The fork that holds a stabilised camera head. Datum: where the roll axis (x, aft) and tilt axis (y, right) cross; mm.

- Head: 42 to each side; its edges sweep a radius of 39.2 about the tilt axis.
- Roll motor, 23 across: turning face at x 44.5, M2 on a 14 circle. Behind it, from x 48, is a fixed housing 29 across, with a notch below for a roll stop: 108 degrees wide, radii up to 15.1, to x 51.1. Travel 42 each way.
- Tilt motor, 23 across: fixed face at y −43.5, M2 on a 16 circle.
- Right pivot: 4 × 13 × 5 bearing from y 44.3. The head's pad before it, 7.5 across, stands out to y 43.3.
- Tilt stop: a lug on the head, right, 24 degrees wide, radii 10.3 to 13, to y 45.3; with the head level, its middle lies 22.5 degrees below straight ahead. Travel 47 down, 92 up.
- Three leads, up to 1 mm, from roll motor to tilt motor, sheltered.

At 10 g expect 23 N at most. Outdoors. 100 a year.

The fork must clear the turning head and hide three leads, while the load is slight: 11.5 N a leg over 43.5 mm gives about 4 MPa. Stiffness and the lead way shape it.

It is a U, 40 mm deep and 87 wide inside, 7 thick and 15 high. That clears the head by 0.8 mm behind and 1.5 at each side. A 4 × 4 mm tunnel runs inside the back and left leg, from the lead hole at the roll motor to a window under the tilt motor. No cutter could reach round that corner, so the fork is printed in PA12 powder. For its first 12.5 mm the tunnel breaks 0.7 mm into the roll motor's seat; the motor's face covers it there, but for a 1 mm gap at the rim. The 5.5 mm lead hole also runs on through the back's inner face, so the leads aren't yet sheltered from the head's side: once they are in, its mouth must be covered with thin adhesive film, as the head passes 0.8 mm away.

The legs end in 26 mm bosses. The left one seats the tilt motor on a 2.5 mm wall, with room outside for screw heads under a cover. The right one has a 13.3 mm bore, so the bearing can line up on its pivot while the glue sets.

A lug below the roll motor enters the housing's notch, and a recess in the right boss limits the tilt lug.

CAD program (CadQuery, mm):

```python
"""Yoke."""

from math import cos, radians, sin
import cadquery as cq

CAP_T = 1.21
CLEAR = {2: 2.4, 3: 3.4, 4: 4.5, 5: 5.5, 6: 6.6, 8: 9}
TILT_RANGE = (-47, 92)
SMALL_MOTOR = (23, 10, 8)
ROTOR_BOLT_R = 7
WALL = 2.5
MOTOR_GAP = 2
WAY_D = 5.5
ROLL_SEAT = 44.5
ROLL_HOUSING_D = 29
CAP_D = 23
CAP_LEDGE = 1
YOKE_IN, YOKE_T, YOKE_H, YOKE_R, YOKE_BOSS_D, YOKE_OUT, BOSS_BEVEL = (40, 43.5), 7, 15, (6, 14), 26, 54, 0.6
YOKE_LIP, YOKE_TUNNEL, LEAD_WINDOW = 1.2, 4, 11  # a way for the leads, from the roll motor's lead hole to a window under the tilt motor
PIVOT_BEARING = (4, 13, 5)
PIVOT_Y = 44.3
ACCESS_D = 4
ROLL_LUG = ((12.7, 14.5), 24, 3.5)
TILT_LUG = ((10.3, 13), 24, 4.3)
LUG_PLAY = 0.6
HEAD_W = 82


def polar(r, angle):
    return r * cos(radians(angle)), r * sin(radians(angle))


def square_on(r):
    return [polar(r, 45 + 90 * k) for k in range(4)]


def rounds(d, span, at=((0, 0),), plane="XY"):
    """Round bosses or holes at points of a plane, from one height above it to another."""
    return (
        cq.Workplane(plane)
        .workplane(offset=min(span))
        .pushPoints(at)
        .circle(d / 2)
        .extrude(abs(span[1] - span[0]))
    )


def block(x, y, z):
    """A block between two values on each axis."""
    return cq.Workplane("XY", origin=(min(x), min(y), min(z))).box(
        abs(x[1] - x[0]), abs(y[1] - y[0]), abs(z[1] - z[0]), centered=False
    )


def sector(radii, angles, span, plane="XY"):
    """A piece of a ring on a plane, between two radii, two angles and two heights."""
    inner, outer = radii
    start, end = angles
    middle = (start + end) / 2
    return (
        cq.Workplane(plane)
        .workplane(offset=span[0])
        .moveTo(*polar(inner, start))
        .lineTo(*polar(outer, start))
        .threePointArc(polar(outer, middle), polar(outer, end))
        .lineTo(*polar(inner, end))
        .threePointArc(polar(inner, middle), polar(inner, start))
        .close()
        .extrude(span[1] - span[0])
    )


def about(size, middle=0):
    return middle - size / 2, middle + size / 2


def lug_way(lug, travel, middle):
    """The angles that a stop lug sweeps."""
    return about(travel[1] - travel[0] + lug[1], middle)


def cap_room(cap_d, floor, face, plane):
    """The room for screw heads and leads under a motor cap, with the cap's seat."""
    room = rounds(cap_d - 2 * CAP_LEDGE, (floor, face), plane=plane)
    return room.union(rounds(cap_d, (face - CAP_T, face), plane=plane))


YOKE_REAR = YOKE_IN[0] + YOKE_T


def yoke_plan(grow, radius, height):
    return (
        cq.Workplane("XY")
        .box(YOKE_IN[0] + grow, 2 * (YOKE_IN[1] + grow), height, centered=(False, True, True))
        .edges("|Z and >X")
        .fillet(radius)
    )


leadway = (
    yoke_plan(YOKE_LIP + YOKE_TUNNEL, YOKE_R[0] + YOKE_LIP + YOKE_TUNNEL, YOKE_TUNNEL)
    .cut(yoke_plan(YOKE_LIP, YOKE_R[0] + YOKE_LIP, YOKE_TUNNEL))
    .intersect(block((0, YOKE_REAR), (-YOKE_OUT, 0), about(YOKE_TUNNEL)))
    .union(block((0, LEAD_WINDOW), (-YOKE_IN[1] - YOKE_LIP, -YOKE_IN[1]), about(YOKE_TUNNEL)))
)

bosses = rounds(YOKE_BOSS_D, about(2 * YOKE_OUT), plane="XZ").faces("|Y").edges().chamfer(BOSS_BEVEL)
yoke = (
    yoke_plan(YOKE_T, YOKE_R[1], YOKE_H)
    .faces("|Z")
    .edges("not <X")
    .fillet(2)
    .union(bosses)
    .union(rounds(ROLL_HOUSING_D, (YOKE_IN[0], YOKE_REAR), plane="YZ"))
    .cut(yoke_plan(0, YOKE_R[0], 2 * ROLL_HOUSING_D))
    .cut(block((-YOKE_BOSS_D, 0), about(2 * YOKE_IN[1]), about(2 * YOKE_BOSS_D)))
    .cut(leadway)
)

# Roll motor's seat
yoke = (
    yoke.cut(rounds(SMALL_MOTOR[0] + MOTOR_GAP, (ROLL_SEAT, YOKE_REAR), plane="YZ"))
    .cut(rounds(WAY_D, (YOKE_IN[0], YOKE_REAR), plane="YZ"))
    .cut(rounds(CLEAR[2], (YOKE_IN[0], YOKE_REAR), square_on(ROTOR_BOLT_R), "YZ"))
    .cut(rounds(ACCESS_D + 0.2, (YOKE_IN[0], ROLL_SEAT - WALL), square_on(ROTOR_BOLT_R), "YZ"))
)

# Tilt motor on the left, bearing on the right
yoke = (
    yoke.cut(cap_room(CAP_D, YOKE_IN[1] + WALL, YOKE_OUT, "XZ"))
    .cut(rounds(WAY_D, (0, YOKE_OUT), plane="XZ"))
    .cut(rounds(CLEAR[2], (0, YOKE_OUT), square_on(SMALL_MOTOR[2]), "XZ"))
    .cut(cap_room(CAP_D, PIVOT_Y + PIVOT_BEARING[2], YOKE_OUT, "ZX"))
    .cut(rounds(PIVOT_BEARING[1] + 0.3, (PIVOT_Y, YOKE_OUT), plane="ZX"))  # the bearing lines up on its pivot while the epoxy sets
    .cut(rounds(PIVOT_BEARING[1] - 2.5, (0, YOKE_OUT), plane="ZX"))
)

# Lug that stops the roll, and the recess that stops the tilt
roll_lug = sector(ROLL_LUG[0], about(ROLL_LUG[1], -90), (YOKE_REAR, YOKE_REAR + ROLL_LUG[2]), "YZ")
tilt_recess = sector(
    (TILT_LUG[0][0] - LUG_PLAY, YOKE_BOSS_D / 2 + 1),
    lug_way(TILT_LUG, TILT_RANGE, -90),
    (YOKE_IN[1], HEAD_W / 2 + TILT_LUG[2] + LUG_PLAY),
    "ZX",
)
yoke = yoke.union(roll_lug).cut(tilt_recess)

result = yoke
```
